The steel lid plate of a benchtop centrifuge needs an outer cover that users grip to open and shut it, with up to 60 N at the front edge. Datum: spindle axis (x forward, y sideways) and bench (z up). The plate's top is at z 334.8; it spans x -294 to 289 and y ±274, and has six 5.5 mm holes on a 260 mm radius, every 60 degrees from the front. Screws come from below and reach 14 mm above the plate. A clear sight port, 40 mm across with a 50 mm flange 2 mm thick, sits on the axis and should finish flush. The housing's deck is at z 304 and slopes down at 16° forward of x 258; its left side is at y -282.5 and a neighbouring cover at y 284.5. The lid turns on a pin at x -291, z 298, whose knuckles reach back to x -299 and up to z 306. In front, a control panel's top edge lies at x 323, z 314. Beyond y ±243 the panel's cover stands higher, with its rear edge running from x 294, z 299 up to x 306, z 328. Spills must run off, and the surface is wiped with 70% ethanol. Make 2,000 a year.

This is a large shell with a grip, bosses and a visible surface, so it is injection-moulded in flame-retardant ABS with 3 mm walls and drafted sides.

The screws need 14 mm of depth above the plate. Shoulders at z 345 would give only about 7 mm under the wall, so the middle, out to y ±241.5, rises to a crown at z 357. All six bosses stand under it, with 18 mm or more of depth. They take the screws from below, so none show.

A shallow dome, 6 mm high over a 200 mm radius, sheds liquid from the middle. At its top a recess 50.2 mm across and 2 mm deep lets the port's flange sit flush; the 40.5 mm hole is drilled after moulding.

In front, a lip reaches to x 330 and beyond with its underside at z 320. That leaves about 6 mm over the panel's top edge, and the panel falls away below it for the fingers. The lip passes between the raised sides of the panel's cover with 1.5 mm to spare on each side, and the shoulders stop about 5 mm behind them.

The skirt ends at z 307, 3 mm above the deck and 1 mm above the hinge knuckles. Towards the front it follows the deck's slope down to z 297 at x 288, where over 1 mm is left.

The model, in CadQuery:

```python
"""Lid skin."""

from math import atan, cos, radians, sin, sqrt, tan
import cadquery as cq

HEAVY = 4.76
WALL, DRAFT, BOSS_D, PILOT_D = 3, 1, 8.5, 3.9  # mouldings


def polar(r, angle, *z):
    return (r * cos(radians(angle)), r * sin(radians(angle)), *z)


HALF = 282.5
LID_REAR, SKIRT, SHOULDER, CROWN, CROWN_HALF, LIP_X, LIP_Z = -300, 307, 345, 357, 241.5, 330, 320
DOME_R, DOME_H, PORT_D, SIGHT_D = 200, 6, 50, 40
PORT_SEAT = CROWN + DOME_H - 2
LID_PLATE = 330
PLATE_TOP = LID_PLATE + HEAVY
LID_SCREWS = [polar(260, 60 * i, PLATE_TOP) for i in range(6)]


def side_prism(points, corner, r, y0, y1, inset=0):
    """A side view (x, z) extruded from y0 to y1, with one corner rounded."""
    profile = cq.Workplane("XZ", origin=(0, y1, 0)).polyline(points).close()
    if inset:
        profile = profile.offset2D(-inset, "intersection")
    return (
        profile.extrude(y1 - y0)
        .edges(cq.selectors.NearestToPointSelector((corner[0], (y0 + y1) / 2, corner[1])))
        .fillet(r - inset)
    )


def bosses(starts, length, within):
    """The room within a moulding, less drafted screw bosses that run into its wall."""
    pilot = PILOT_D / 2 + 0.1
    post = cq.Workplane(
        obj=cq.Solid.makeCone(BOSS_D / 2, BOSS_D / 2 + length * tan(radians(0.6)), length)
    ).cut(cq.Workplane(obj=cq.Solid.makeCone(pilot, pilot - length * tan(radians(0.55)), length)))
    room = within
    for start in starts:
        room = room.cut(post.translate(start))
    return room


def shoulder_form(x0, x1, y0, y1, inset=0):
    """The lid's shoulders as a solid: flat, then curving down to the front."""
    corner = (263, SHOULDER)
    top = side_prism(
        [(-320, 280), (x1 + 20, 280), (x1 + 20, SHOULDER - 21), corner, (-320, SHOULDER)],
        corner, 215, y0 - 1, y1 + 1, inset,
    )
    front = (
        cq.Workplane("XY")
        .box(330 - x1 - inset, y1 - y0 + 2, 80, centered=False)
        .translate((x1 + inset, y0 - 1, 280))
    )
    form = (
        cq.Workplane("XY", origin=(0, 0, 290))
        .polyline([(x0 + inset, y0 + inset), (320, y0 + inset), (320, y1 - inset), (x0 + inset, y1 - inset)])
        .close()
        .extrude(60, taper=0.6)
        .intersect(top)
        .cut(front)
    )
    if not inset:
        form = form.edges().filter(lambda e: e.Center().z > 300 and e.Center().x < x1 - 0.1).fillet(2.5)
    return form


def lid_form(inset=0):
    half, sphere = CROWN_HALF - inset, (DOME_R ** 2 + DOME_H ** 2) / (2 * DOME_H)
    rear, lip = LID_REAR + inset + 1.5, LIP_X - inset

    # the lip bows forward in an arc of radius 5000, tangent to its two straight ends
    bow, slant = 5000, atan(10 / half)
    bow_y = bow * sin(slant)
    bow_x = lip + 10 - bow_y * tan(slant)
    bow_tip = lip + 10 - bow * (1 / cos(slant) - 1)

    corner = (290, CROWN)
    crown = side_prism(
        [(-320, 280), (350, 280), (350, 317), corner, (-320, CROWN)],
        corner, 140, -HALF, HALF, inset,
    )
    form = (
        cq.Workplane("XY", origin=(0, 0, LIP_Z - 5))
        .moveTo(rear, -half)
        .lineTo(lip, -half)
        .lineTo(bow_x, -bow_y)
        .threePointArc((bow_tip, 0), (bow_x, bow_y))
        .lineTo(lip, half)
        .lineTo(rear, half)
        .close()
        .extrude(370 - (LIP_Z - 5), taper=DRAFT)
        .intersect(crown)
    )
    if not inset:
        form = form.edges().filter(lambda e: e.Center().z > LIP_Z - 4).fillet(2.5)

    dome_top = CROWN + DOME_H - inset
    dome = (
        cq.Workplane("XZ")
        .moveTo(0, 350)
        .lineTo(DOME_R, 350)
        .lineTo(DOME_R, CROWN - inset)
        .threePointArc(
            (DOME_R / 2, dome_top - sphere + sqrt(sphere ** 2 - (DOME_R / 2) ** 2)),
            (0, dome_top),
        )
        .close()
        .revolve(360, (0, 0, 0), (0, 1, 0))
    )
    port = (
        cq.Workplane("XZ")
        .polyline([
            (0, PORT_SEAT - inset),
            (PORT_D / 2 + 0.1 + inset, PORT_SEAT - inset),
            (PORT_D / 2 + 0.4 + inset, 370),
            (0, 370),
        ])
        .close()
        .revolve(360, (0, 0, 0), (0, 1, 0))
    )
    return form.union(shoulder_form(LID_REAR, 301, -HALF, HALF, inset)).union(dome).cut(port)


def under_lid():
    """All that lies under the rim of the lid."""
    corner = (264, SKIRT)
    return side_prism(
        [(-400, 250), (-400, SKIRT), corner, (288, 297), (300, 329), (303, 329), (312, LIP_Z), (420, LIP_Z), (420, 250)],
        corner, 60, -400, 400,
    )


def lid_moulding():
    return lid_form().cut(bosses(LID_SCREWS, 30, lid_form(WALL))).cut(under_lid())


sight = cq.Workplane("XY", origin=(0, 0, PORT_SEAT)).circle((SIGHT_D + 0.5) / 2).extrude(-WALL)
skin = lid_moulding().cut(sight)

result = skin
```
